This is the driving half of a dry slip clutch that protects the pan gear of a camera head; it must pass 1.0 N m and slip at 1.4 N m. Below, it is held in a coupling with a 5 mm bore, 7 mm deep, by a radial M3 set screw; above, from its clutch face upward, come a 0.5 mm friction washer of 12.2 × 16 mm, a fixed plate 2.5 mm thick with a 12 mm bore and, on top, a 16.3 mm recess that keeps the next two washers centred, a second friction washer, a 1.5 mm pressure washer that must turn with this piece, three disc springs of 8.2 mm bore that take 2.4 mm together, and an M8 × 0.75 nut 2.4 mm high. The linings may wear by up to 1 mm in all, and we build 30 a year.

The stack adds up to 9.8 mm above the clutch face, and that is the length of the stem. The clutch face is a 16 mm flange, 2 mm thick, matching the friction washers.

An 11.97 mm seat centres the hub in the fixed plate. It ends 2.5 mm above the face, 1 mm short of the pressure washer, so the washer can follow as the linings wear. From there up the stem is 8 mm with two flats, 6.6 mm across, which turn the washer, and its end is threaded for the nut.

The 4.98 mm shank has one flat for the set screw. At 1.4 N m it sees roughly 80 MPa there, which is easy for 303 stainless. That steel also turns well and won't rust against the linings. Stem, seat and clutch face are turned in one chucking so that they run true.

The model, in OpenSCAD:

```openscad
// Clutch hub. The fixed plate centres it, and its shank stands in the bellows coupling. z = 0 is the lower end of the shank; the clutch face lies at z = 8.7.

$fn = 96;
eps = 0.01;

SLIP = 0.03;
PAN_MOTOR_SHAFT = 5;
COUPLING_HUB = 7;
SHAFT_FLAT = 0.5;
CLUTCH_D = 16;
CLUTCH_BORE = 12;
HUB_FLANGE_T = 2;
STEM_D = 8;
STEM_L = 9.8;
STEM_FLAT = 3.3;
FRICTION_T = 0.5;
CLUTCH_WEB = 2.5;
TAKE_UP = 1;
PRESSURE_AT = 2 * FRICTION_T + CLUTCH_WEB;
STEM_FLAT_AT = PRESSURE_AT - TAKE_UP;

EDGE = 0.2;         // lead-in chamfer
THREAD_EDGE = 0.4;  // chamfer at the end of the M8 x 0.75 thread
SHANK_D = PAN_MOTOR_SHAFT - 0.02;
SHANK_L = COUPLING_HUB - 0.3;
SHANK_FLAT_L = COUPLING_HUB - 1;
PAN_CLUTCH = SHANK_L + HUB_FLANGE_T;  // the clutch face
SEAT_D = CLUTCH_BORE - SLIP;
SEAT_END = PAN_CLUTCH + STEM_FLAT_AT;
STEM_END = PAN_CLUTCH + STEM_L;

// Cutters for flats this far from the axis, from z up.
module flats(across, z, length, count = 2) {
    for (k = [0 : count - 1])
        rotate([0, 0, k * 360 / count])
            translate([across, -2 * across, z])
                cube([4 * across, 4 * across, length]);
}

// Shank, flange and the seat of the clutch.
module body() {
    rotate_extrude()
        polygon([
            [0, 0],
            [SHANK_D / 2 - EDGE, 0],
            [SHANK_D / 2, EDGE],
            [SHANK_D / 2, SHANK_L],
            [CLUTCH_D / 2 - EDGE, SHANK_L],
            [CLUTCH_D / 2, SHANK_L + EDGE],
            [CLUTCH_D / 2, PAN_CLUTCH - EDGE],
            [CLUTCH_D / 2 - EDGE, PAN_CLUTCH],
            [SEAT_D / 2, PAN_CLUTCH],
            [SEAT_D / 2, SEAT_END - EDGE],
            [SEAT_D / 2 - EDGE, SEAT_END],
            [0, SEAT_END]
        ]);
}

// The seat ends well short of the pressure washer, then M8 x 0.75 for the adjusting nut.
module stem() {
    rotate_extrude()
        polygon([
            [0, SEAT_END - eps],
            [STEM_D / 2, SEAT_END - eps],
            [STEM_D / 2, STEM_END - THREAD_EDGE],
            [STEM_D / 2 - THREAD_EDGE, STEM_END],
            [0, STEM_END]
        ]);
}

union() {
    difference() {
        body();
        flats(PAN_MOTOR_SHAFT / 2 - SHAFT_FLAT, -eps, SHANK_FLAT_L + eps, 1);
    }
    difference() {
        stem();
        flats(STEM_FLAT, SEAT_END - 2 * eps, STEM_L);
    }
}
```
